This plate is the outboard side of a tracked chassis's side frame. Lengths run forward from midway between the axles, heights from the axle line, in mm.

- An 8 mm top plate lies at height 100, from −342 to 400, with slots for 30 × 6 tabs at −300, 20 and 340.
- The rear wall's outer face is at −332. Guide rails for the idler's yoke end at 590.
- Roller brackets lie against the inner face, with shoulders at −58. Their 35 mm clamp washers, centred at −99.6, must stay reachable.
- A tension screw runs on the axle line, 88 inboard of the outer face. Its 30 mm head travels from −74 to 24, and its lock nut ends at 42. Both are turned from outside with a hand spanner.
- In front, the track comes back to 664.
- It carries 850 Nm of bending at mid-length.
- Mud, pressure washing, bare hands. 1,000 a year.

The plate is flat and long with one opening, so I cut it by laser from 6 mm S355 and paint it after welding. Three tabs, 8 mm high, locate it in the top plate.

It runs from −332 to a rounded nose at 640, which carries the rails' full length and stays 24 mm off the track. The lower edge at −75 overlaps the brackets by 17 mm for welding and ends 7 mm above the clamp washers.

The window is 155 × 90 mm with 20 mm corners. It spans −77.5 to 77.5, so head and lock nut lie in it at every setting. Its height lets a spanner swing about 36°; turned over between strokes, it needs 30°. The window leaves 20 mm of plate below and 65 mm above, and 850 Nm gives 54 MPa there.

Free edges are chamfered 0.5 mm for hands and paint. The welded top edge stays square.

The part in build123d (millimetres):

```python
"""Outer plate."""

from math import sqrt
from build123d import *

PLATE_T = 6
PLATE_REAR, PLATE_NOSE = -332, 640
PLATE_TOP, NOSE_HALF, NOSE_R = 100, 75, 85
STEP_X, STEP_RUN = 400, 30
WINDOW_X, WINDOW_Z, WINDOW_L, WINDOW_H, WINDOW_R = 0, -10, 155, 90, 20  # a 30 mm spanner swings 36 degrees in it
TOP_T = 8
TAB_L = 30
PLATE_TAB_XS = (-300, 20, 340)
EDGE_BREAK = 0.5  # on the free cut edges, for hands and paint


def tabs(places):
    """Tabs on a plate's upper edge, as high as the top plate is thick."""
    with BuildSketch() as row:
        with Locations([(x, PLATE_TOP) for x in places]):
            Rectangle(TAB_L, 2 * TOP_T)
    return row.sketch


def side_plate():
    """The plate's outline with its tabs; Y is the height over the axles."""
    nose_x = PLATE_NOSE - NOSE_R + sqrt(NOSE_R ** 2 - NOSE_HALF ** 2)
    with BuildSketch() as blank:
        with BuildLine():
            Polyline((nose_x, NOSE_HALF), (STEP_X + STEP_RUN, NOSE_HALF), (STEP_X, PLATE_TOP), (PLATE_REAR, PLATE_TOP), (PLATE_REAR, -NOSE_HALF), (nose_x, -NOSE_HALF))
            ThreePointArc((nose_x, -NOSE_HALF), (PLATE_NOSE, 0), (nose_x, NOSE_HALF))
        make_face()
        add(tabs(PLATE_TAB_XS))
    return blank.sketch


def free_edges(part):
    """A side plate's cut edges on both faces, except those that are welded to the top plate."""
    return [e for face in part.faces().filter_by(Axis.Z) for e in face.edges() if e.center().Y < PLATE_TOP - EDGE_BREAK]


with BuildPart() as piece:
    with BuildSketch():
        add(side_plate())
        with Locations((WINDOW_X, WINDOW_Z)):  # for the spanner on the tension screw
            RectangleRounded(WINDOW_L, WINDOW_H, WINDOW_R, mode=Mode.SUBTRACT)
    extrude(amount=PLATE_T, dir=(0, 0, 1))
    chamfer(free_edges(piece.part), EDGE_BREAK)

result = piece.part
```
